Sixteen memory buffer chips on a server board each need a heat sink. Heights are from the chip's top; x and y are from its middle.

- Chip: 19 x 19 mm, 4 W.
- Air: along y at about 3 m/s and up to 40 °C. Keep the sink under 70 °C.
- Holding: a spring wire, 1.2 mm thick, crosses the middle along x with its underside at 3 mm. It turns along both sides, centred at x = ±12.8 mm, and presses with about 10 N.
- Room: 32 mm in x, 24 mm in y, 31 mm high.
- Quantity: 64,000 a year.

At this quantity an extruded section in aluminium 6063, sawn to length, gives fins and base in one piece. The length is 19 mm, as the chip, and the fins run with the air.

The wire's level fixes the base at 3 mm, and its legs limit the base to 23 mm wide: their inner sides are at 12.2 mm, which leaves 0.7 mm. The seven fins stand upright, with 22 mm between the middles of the outer two from root to tip, because the wire has to come down over them. Splayed to 24 mm at the tips, they would measure 25 mm over their outer sides there; the legs are 24.4 mm apart inside, so each leg would foul a tip by 0.3 mm. Upright fins leave each leg its 0.7 mm all the way down. They are 1 mm thick and 19.5 mm high. The root gaps of 2.7 mm stay above a tenth of that height, which the extrusion die needs.

A 2 mm saw cut across all the fins, down to the base, lets the wire in with 0.8 mm to spare. The remaining fin sides give 7 x 2 x 19.5 x 17 = 4,600 mm². At 40 W/m²K, 4 W raises them by about 22 K, to 62 °C; this is to be tested.

The part in CadQuery (millimetres):

```python
"""Buffer sink."""

import cadquery as cq

BUFFER_SINK = (23, 19, 22.5)
BUFFER_BASE = 3
CLIP_SLOT = 2


def comb(w, base, h, fins, fin, foot, top):
    """Section of an extruded sink; the outer fins' middles lie foot apart at the root and top apart at the tips."""
    points = [(-w / 2, 0)]
    for i in range(fins):
        root, tip = [span * (i / (fins - 1) - 0.5) for span in (foot, top)]
        points += [(root - fin / 2, base), (tip - fin / 2, h), (tip + fin / 2, h), (root + fin / 2, base)]
    points.append((w / 2, 0))
    return cq.Workplane("XZ").polyline(points).close()


w, length, h = BUFFER_SINK
# The fins stand upright, so that the wire's legs pass their tips
sink = comb(w, BUFFER_BASE, h, 7, 1, w - 1, w - 1).extrude(length / 2, both=True)
slot = (
    cq.Workplane("XY")
    .workplane(offset=BUFFER_BASE)
    .box(2 * w, CLIP_SLOT, h - BUFFER_BASE, centered=(True, True, False))
)

result = sink.cut(slot)
```
